Two people lift the drone by a pair of grip bars. A post at each end of each bar holds it above the frame, and this is the part I'd like from you.

Datum: on the frame's flat top, straight below the bar's end face; y points outward, away from the bar. The bar is 25 mm in diameter, its axis is 100 mm up, and its end has an M6 thread. The frame offers two M5 threads at y = 50 and 70 mm on the post's centre line. Their screws must stay tight for years, and a straight key has to reach them from above.

The empty machine weighs about 52 kg, so each post lifts about 130 N. It is outdoors all its life, among crop chemicals. Make it for 16,000 a year.

The post has to reach inward from its screws to the bar, so it leans: its foot spans y = 34 to 81 mm and its head ends at the bar's face. Lifting tips it about the outer edge of the foot. The moment is 130 × 81 mm = 10.5 N m, which puts about 300 N on the inner M5 screw.

PA6-GF30, injection moulded, gives a stiff channel 28 mm wide with 3 mm walls. It is open on the outer side. That lets the mould's core out, and it lets a key drop straight onto both foot screws and reach the M6 screw in the head.

Nylon creeps under a screw head, so the foot's two holes are sized for pressed-in steel sleeves of 7.5 mm, which carry the clamping force to the frame. A flat seat is sunk round them. The top corners are rounded to 13 mm for the hand.

The model, in CadQuery:

```python
"""Handle post. The origin is on the frame's top, below the middle of the bar: y here is the brief's y plus 88 mm."""

import cadquery as cq

CLEAR = {3: 3.4, 4: 4.5, 5: 5.5, 6: 6.6, 8: 8.4}  # ISO 273 holes
PRESS_PLASTIC = 0.05
TAB_SCREWS_Y = (138, 158)
POST_W = 28
POST_H = 117
POST_WALL = 3
GRIP_HALF = 88
GRIP_Z = 100
POST_FOOT, POST_SEAT_DRAFT = 122, 0.6
LIMITER_D = 7.5
POST_SIDE = [(POST_FOOT, 0), (169, 0), (128, POST_H + 1), (GRIP_HALF, POST_H + 1), (GRIP_HALF, 82), (104, 68)]


def face(inset=0):
    """The post's drafted front outline, extruded from y = 170 to the grip's end."""
    x, bottom, top, radius = POST_W / 2 - inset, -5 + inset, POST_H + 0.5 - inset, 13 - inset
    return (
        cq.Workplane("XZ", origin=(0, 170, 0))
        .moveTo(x, bottom)
        .lineTo(x, top - radius)
        .tangentArcPoint((-radius, radius))
        .lineTo(radius - x, top)
        .tangentArcPoint((-radius, -radius))
        .lineTo(-x, bottom)
        .close()
        .extrude(170 - GRIP_HALF, taper=1)
    )


def side(corners):
    """A side outline (y, z), extruded across the post."""
    return cq.Workplane("YZ").polyline(corners).close().extrude(POST_W, both=True)


room = [(POST_FOOT + 2, POST_WALL + 1), (180, POST_WALL), (180, POST_H), (GRIP_HALF + POST_WALL, POST_H), (GRIP_HALF + POST_WALL, 83.5), (106.5, 70)]
hollow = face(POST_WALL).intersect(side(room))

# a seat for the screws
seat = (
    cq.Workplane("XZ", origin=(0, 170, POST_WALL + 2))
    .rect(14, 4)
    .extrude(170 - (TAB_SCREWS_Y[0] - 7), taper=POST_SEAT_DRAFT)
)
limiter_holes = (
    cq.Workplane("XY")
    .pushPoints([(0, y) for y in TAB_SCREWS_Y])
    .circle((LIMITER_D - PRESS_PLASTIC) / 2)
    .extrude(POST_WALL + 1)
)
grip_hole = (
    cq.Workplane("XZ", origin=(0, GRIP_HALF, GRIP_Z))
    .circle(CLEAR[6] / 2)
    .extrude(-POST_WALL)
)

post = (
    face()
    .intersect(side(POST_SIDE))
    .cut(hollow)
    .cut(seat)
    .cut(limiter_holes)
    .cut(grip_hole)
)

result = post
```
